The handlebar of a hand-guided tool has two upright sheet cheeks that are open at the rear. This part ties them together there.

- The cheeks' inner faces are 70 mm apart. Each is 5 mm thick, with a 9 mm hole on the common axis.
- M8 x 20 screws come in from outside, one at each end.
- Electrical leads of 5 mm run between the cheeks, their centres 17 mm from the axis.
- Load: 300 N sideways on one grip, either way.
- It lies far behind the tool's pivot, where each gram has to be balanced in front.
- Wet gloves and spray; no sharp edges.
- 20 a year.

With a screw at each end, a plain round bar does the job. It is 70 mm long, so the cheeks are drawn square against its ends and can be neither squeezed nor spread.

The diameter is 18 mm. That leaves 5 mm of metal round an M8 thread and a good face for the cheek to bear on. It also stays 5 mm clear of the leads. Even beside the threads the section is about 200 mm², so 300 N give 1.5 MPa.

So strength doesn't ask for steel, and 6061-T6 keeps the weight at the rear down. The threads are 18 mm deep; the screws use 15 of them, nearly twice their diameter, which suits aluminium.

It is turned from bar, tapped at both ends, chamfered 0.5 mm for the sake of gloves, and anodised.

The model, in build123d:

```python
"""Cross bar."""

from collections import namedtuple
from math import radians, tan
from build123d import *

SEAT_D = 9
SEAT_RELIEF = 2.5
SEAT_SLOPE = 2 * tan(radians(30))
FORK_Y = 40
FORK_T = 5
PITCH = {4: 0.7, 5: 0.8, 6: 1, 8: 1.25, 10: 1.5, 12: 1.75, 16: 2, 20: 2.5}
UP = (0, 0, 1)
DOWN = (0, 0, -1)


def outline(points, plane=Plane.XY):
    """A closed sketch through (x, y) or (x, y, corner radius)."""
    with BuildSketch(plane) as sketch:
        Polygon(*[p[:2] for p in points], align=None)
        for x, y, *radius in points:
            if radius and radius[0]:
                fillet(sketch.vertices().sort_by_distance((x, y, 0))[0], radius[0])
    return sketch.sketch


def chamfered(profile):
    """Corners (radius, z) of a turned profile, given as (diameter, z) or (diameter, z, chamfer)."""
    points, out = [Vector(p[0] / 2, p[1]) for p in profile], []
    for k, (point, given) in enumerate(zip(points, profile)):
        ends = [point + (points[(k + way) % len(points)] - point).normalized() * given[2] for way in (-1, 1)] if len(given) > 2 else [point]
        out += [(end.X, end.Y) for end in ends]
    return out


def half_section(profile):
    return outline(chamfered(profile), Plane.XZ)


Bore = namedtuple("Bore", "at along d depth blind pitch sink reamed seat", defaults=(False, 0, 0, False, 0))


def tapped(points, way, size, depth, blind=False):
    d, pitch = size if isinstance(size, tuple) else (size, PITCH[size])
    return [Bore(tuple(p), way, d, depth, blind, pitch) for p in points]


def cone_at(d, screwed):
    """How deep in a threaded port with a conical seat the cone has the diameter d. This bar has no such port."""
    return screwed + SEAT_RELIEF + (SEAT_D - d) / SEAT_SLOPE


def core_size(bore):
    return round((bore.d - bore.pitch) * 20) / 20


def drill(bores):
    """Cuts holes into the part being built. A blind thread is drilled three pitches deeper, and ends in the drill's point."""
    for bore in bores:
        mouth = [(bore.sink, 0), (bore.d, (bore.sink - bore.d) / 2)] if bore.sink else [(bore.d, 0)]
        foot = [(bore.d, bore.depth), (0, bore.depth)]
        if bore.seat:
            floor = cone_at(bore.seat, bore.depth)
            foot = foot[:1] + [(core_size(bore), bore.depth), (core_size(bore), floor), (bore.seat, floor), (0, cone_at(0, bore.depth))]
        elif bore.blind:
            core, depth = core_size(bore), bore.depth + 3 * bore.pitch
            foot = foot[:1] + ([(core, bore.depth), (core, depth)] if bore.pitch else []) + [(0, depth + 0.3 * core)]
        corners_rz = [(d / 2, 0, z) for d, z in [(0, 0), *mouth, *foot]]
        tool = Solid.revolve(Face(Wire.make_polygon(corners_rz)), 360, Axis.Z)
        add(Location(Plane(bore.at, z_dir=bore.along)) * tool, mode=Mode.SUBTRACT)


def pin_holes(profile):
    return tapped([(0, 0, profile[0][1])], UP, 8, 18, True) + tapped([(0, 0, profile[-1][1])], DOWN, 8, 18, True)


CROSS_BAR = [(0, 0), (18, 0, 0.5), (18, 2 * (FORK_Y - FORK_T), 0.5), (0, 2 * (FORK_Y - FORK_T))]
profile = CROSS_BAR
bores = pin_holes(CROSS_BAR)

with BuildPart() as piece:
    revolve(half_section(profile), Axis.Z)
    drill(bores)

result = piece.part
```
